The base of our micro winch servo needs a blank label that can be marked later. The base is black nylon, 22.8 x 12.2 mm, flat over about 22.1 x 11.5 inside its rounded edges. Taking its centre as zero, each corner has a screw recess that reaches in to X 8.6 and Y 3.3. The screws must stay free for service, and the label must not bridge a recess or curl over the rounded edge. It sees dust, damp air and handling, with no load. It may add 0.2 mm to the height. 100,000 a year.

PET film suits damp air and handling better than paper. It is self-adhesive and cut on a steel-rule die.

The screw recesses limit the length. At 16.4 mm the label ends at X 8.2, which is 0.4 mm short of them, so a plain rectangle works and the die needs no corner notches. Across the base it can use nearly the full flat: 10.6 mm leaves about 0.45 mm to each rounded edge, enough for placing it by hand. Corners of 0.5 mm radius are slower to lift than sharp ones. The film is 0.1 mm thick, half of what the height allows.

CAD program (FreeCAD, mm):

```python
"""Label."""

import FreeCAD as App
import Part
from FreeCAD import Vector

LABEL_L, LABEL_W, LABEL_T, LABEL_R = 16.4, 10.6, 0.1, 0.5

label = Part.makeBox(LABEL_L, LABEL_W, LABEL_T, Vector(-LABEL_L / 2, -LABEL_W / 2, 0))
corners = [
    e for e in label.Edges
    if abs(e.Vertexes[0].X - e.Vertexes[-1].X) < 1e-6
    and abs(e.Vertexes[0].Y - e.Vertexes[-1].Y) < 1e-6
]
label = label.makeFillet(LABEL_R, corners)

result = label
Part.show(result)
```
